Hold a small potentiometer up in its pocket with 15 to 25 N on the middle of its back, though heights may vary by 0.1 mm. The datum is the midpoint between two M2 threaded holes, 12.4 mm apart across the case, in a flat face that looks down. The middle of the potentiometer's back lies 7.9 mm ahead of the line through the holes and 0.9 mm higher than the face. Three terminals stand down from it by 2 mm, 5.6 mm to one side, from 5.9 to 9.9 mm ahead. Behind the line a wall runs at 2.1 mm, and side walls stand 8.5 mm from the middle. It must not rust in a damp car. 5,000 a year.

A stiff plate would either leave the sensor loose or crush it when heights differ by 0.1 mm, so the clamp is a spring leaf. It is stamped from 0.4 mm stainless spring strip, which needs no plating.

A bar 3.8 mm wide lies across the two screws, 0.2 mm clear of the wall behind. From it a tongue reaches forward, tapering from 8 to 4 mm, which spreads the bending and keeps it well away from the terminals. In place it rises at 10 degrees, then turns down over a crest of 2 mm inner radius. The crest is what touches, so the force stays in the middle of the sensor and no edge digs in.

Free, the tongue stands 4.5 degrees steeper. Over its 5.3 mm that is 0.42 mm of deflection. I estimate 20 N from it, to be measured; 0.1 mm of height error then changes the force by about 5 N.

The part in OpenSCAD (millimetres):

```openscad
// Sensor clamp. As it sits; free, the tongue stands 4.5 degrees steeper.
//
// The brief's datum is at x = 2.3, y = 0, z = 0.4, on the bar's upper face; +x is ahead and +z is up.

$fn = 96;
eps = 0.01;

OUT_X = 10.2;  // middle of the potentiometer
CASE_W = 20.6;
SCREW_HOLE = 2.2;
SIDES = [1, -1];
UNDER_DECK_Z = 21.9;
BAY_Z = 15.0;
POT_H = 5.0;
HOLDER_T = 1.0;
POT_Z = UNDER_DECK_Z - HOLDER_T;
CLAMP_X = 2.3;
CLAMP_Y = 6.2;
CLAMP_BAR = 3.8;
CLAMP_T = 0.4;
CLAMP_BEND_R = 2.0;
TONGUE_ROOT = 8.0;
TONGUE_TIP = 4.0;
TONGUE_NOSE = 1.8;
TONGUE_R = 0.4;
TONGUE_ANGLE = 10;
CLAMP_SCREWS = [for (s = SIDES) [CLAMP_X, s * CLAMP_Y]];

TONGUE_RISE = POT_Z - POT_H - BAY_Z + (CLAMP_BEND_R + CLAMP_T / 2) * (1 / cos(TONGUE_ANGLE) - 1);  // to the corner that the crest rounds
TONGUE_X = OUT_X - TONGUE_RISE / tan(TONGUE_ANGLE);

middle = CLAMP_T / 2;
tip = OUT_X + TONGUE_NOSE;

function arc(centre, r, from, to, steps = 12) =
    [for (i = [0:steps]) let (a = from + (to - from) * i / steps) centre + r * [cos(a), sin(a)]];

// Bar and tapered tongue, in the case's plan.
module clamp_outline(tip) {
    root = CLAMP_X + CLAMP_BAR / 2;
    offset(r = -TONGUE_R) offset(delta = TONGUE_R)
        offset(r = TONGUE_R) offset(delta = -TONGUE_R)
            union() {
                hull()
                    for (p = CLAMP_SCREWS)
                        translate(p) circle(d = CLAMP_BAR);
                polygon([
                    [CLAMP_X, -TONGUE_ROOT / 2],
                    [root, -TONGUE_ROOT / 2],
                    [tip, -TONGUE_TIP / 2],
                    [tip, TONGUE_TIP / 2],
                    [root, TONGUE_ROOT / 2],
                    [CLAMP_X, TONGUE_ROOT / 2]
                ]);
            }
}

// The bent strip from the side: x ahead, y up.
module clamp_profile() {
    bend_r = CLAMP_BEND_R + middle;
    inner = bend_r - middle;
    outer = bend_r + middle;
    foot = [TONGUE_X - bend_r * tan(TONGUE_ANGLE / 2), middle + bend_r];
    crest = [OUT_X, middle + TONGUE_RISE - bend_r / cos(TONGUE_ANGLE)];
    end = [2 * OUT_X - TONGUE_X, middle];
    across = middle * [sin(TONGUE_ANGLE), cos(TONGUE_ANGLE)];
    polygon(concat(
        [[0, 0]],
        arc(foot, outer, -90, -90 + TONGUE_ANGLE),
        arc(crest, inner, 90 + TONGUE_ANGLE, 90 - TONGUE_ANGLE),
        [end - across, end + across],
        arc(crest, outer, 90 - TONGUE_ANGLE, 90 + TONGUE_ANGLE),
        arc(foot, inner, -90 + TONGUE_ANGLE, -90),
        [[0, CLAMP_T]]
    ));
}

module clamp() {
    difference() {
        intersection() {
            rotate([90, 0, 0])
                linear_extrude(height = CASE_W, center = true)
                    clamp_profile();
            linear_extrude(height = 2 * POT_H, center = true)
                clamp_outline(tip);
        }
        for (p = CLAMP_SCREWS)
            translate([p[0], p[1], -eps])
                cylinder(d = SCREW_HOLE, h = CLAMP_T + 2 * eps);
    }
}

clamp();
```
